The gripper's two fingertips each end in a bare tang. Give them an end piece that carries the grip pad and can also pull a drawer open by its handle.

From the fingertip's end face, forward is plus. The tang is 10 mm wide across the grip, 12 mm high and 16 mm long, with an M3 insert at +8 that opens on its lower side. The rubber pad is 19 mm high and 24 mm long, and is glued from +1 to +25. Its back must lie 8.5 mm from the tang's middle, or the fingers will not close. It faces right on one finger and left on the other.

Handles are bars that stand 25 mm clear of the drawer, and they are caught from the upper side. Expect 35 N at the pad or at the handle. Six pieces a year, light ones, since a small spring opens the finger.

The piece is made symmetrical about the tang, 17 mm wide, so the pad can go on either face and one shape serves both fingers.

A horn grows from the upper side at the front end and reaches 30 mm past the body. It goes behind the bar and tapers toward its point. About 12 mm thick at its root, it fits the 25 mm behind a handle. There, 35 N at a lever of 17 mm gives roughly 2 MPa, which is little for PA12.

Sintered nylon suits the curved horn and the inner hollow at six a year. The hollow leaves 2 mm side walls and saves weight. It opens into the tang's socket, so loose powder can be shaken out.

The socket has 0.2 mm of play. One countersunk M3 screw from below holds the piece on the tang.

CAD program (OpenSCAD, mm):

```openscad
// Finger hook. The origin is on the fingertip's pivot, so the end face from which the brief counts is at z = TIP_L; +z is forward and +y is up.

$fn = 96;

SEAT_PLAY = 0.2;
FINGER_T = 20;
TIP_L = 24;
TANG = [10, 12, 16];
HOOK_W = 17;
HOOK_L = 38;
HOOK_H = 46;
SCREW = 3;
SCREW_CLEAR = 3.4;
SUNK = 0.3;  // a countersunk head lies this far under the surface

half = FINGER_T / 2 + 1;
end = TIP_L + HOOK_L;
steps = 32;  // facets between two points of a spline
eps = 0.01;

function span(width, middle = 0) = [middle - width / 2, middle + width / 2];

module block(xs, ys, zs) {
    translate([xs[0], ys[0], zs[0]])
        cube([xs[1] - xs[0], ys[1] - ys[0], zs[1] - zs[0]]);
}

function sink_d(size) = 2.24 * size + 2 * SUNK;

function size_of(v) = abs(v.x) + abs(v.y);

// Slopes from point i to the last that keep the curvature continuous.
// h: chord lengths, s: chord directions; c and d carry the elimination.
function slopes(h, s, last, i, c, d) =
    i == len(h) ? [last] :
    let (
        pivot = 2 * (h[i - 1] + h[i]) - h[i] * c,
        ci = h[i - 1] / pivot,
        di = (3 * (h[i] * s[i - 1] + h[i - 1] * s[i]) - h[i] * d) / pivot,
        rest = slopes(h, s, last, i + 1, ci, di)
    )
    concat([di - ci * rest[0]], rest);

function hermite(p, q, a, b, u) =
    p + a * u + (3 * (q - p) - 2 * a - b) * u * u + (a + b - 2 * (q - p)) * u * u * u;

// Cubic spline through three or more points, with a direction at each end.
// The parabola through the first three points sets the strength of both ends.
function spline(p, from, to) =
    let (
        n = len(p) - 1,
        h = [for (i = [0 : n - 1]) norm(p[i + 1] - p[i])],
        s = [for (i = [0 : n - 1]) (p[i + 1] - p[i]) / h[i]],
        total = h * [for (i = h) 1],
        bend = (s[1] - s[0]) / (h[0] + h[1]),
        first = from * size_of(s[0] - h[0] * bend) / size_of(from),
        last = to * size_of(s[0] + (2 * total - h[0]) * bend) / size_of(to),
        m = concat([first], slopes(h, s, last, 1, 0, first))
    )
    concat(
        [for (i = [0 : n - 1], k = [0 : steps - 1])
            hermite(p[i], p[i + 1], h[i] * m[i], h[i] * m[i + 1], k / steps)],
        [p[n]]
    );

module side_profile() {
    polygon(concat(
        [[half, TIP_L], [-half, TIP_L]],
        spline([[-half, end - 16], [4, end - 1], [HOOK_H - half - 6, end - 3], [HOOK_H - half + 6, end - 12]],
               [0, 1], [0.6, -0.8]),
        spline([[HOOK_H - half + 3, end - 14], [half + 10, end - 13], [half, TIP_L + 12]],
               [-1, 0.4], [0, -1])
    ));
}

module hook_screw() {
    sink = (sink_d(SCREW) - SCREW_CLEAR) / 2;
    translate([0, -half, TIP_L + TANG.z / 2])
        rotate([-90, 0, 0]) {
            cylinder(h = 5, d = SCREW_CLEAR);
            translate([0, 0, -0.5])
                cylinder(h = sink + 0.5, d1 = sink_d(SCREW) + 1, d2 = SCREW_CLEAR);
        }
}

module hook() {
    difference() {
        intersection() {
            rotate([90, 0, 90])
                linear_extrude(HOOK_W, center = true)
                    side_profile();
            // the horn tapers toward its point
            linear_extrude(2 * end)
                polygon([
                    [-HOOK_W, -HOOK_H], [HOOK_W, -HOOK_H], [HOOK_W, 0], [HOOK_W / 2, half + 2],
                    [3, HOOK_H], [-3, HOOK_H], [-HOOK_W / 2, half + 2], [-HOOK_W, 0]
                ]);
        }
        block(span(TANG.x + SEAT_PLAY), span(TANG.y + SEAT_PLAY), [TIP_L - eps, TIP_L + TANG.z + 0.5]);
        // hollow, into the root of the horn
        block(span(HOOK_W - 4), span(FINGER_T - 3), [TIP_L + TANG.z, end - 11]);
        block(span(HOOK_W - 4), [-3, 15], [end - 13, end - 4.5]);
        hook_screw();
    }
}

hook();
```
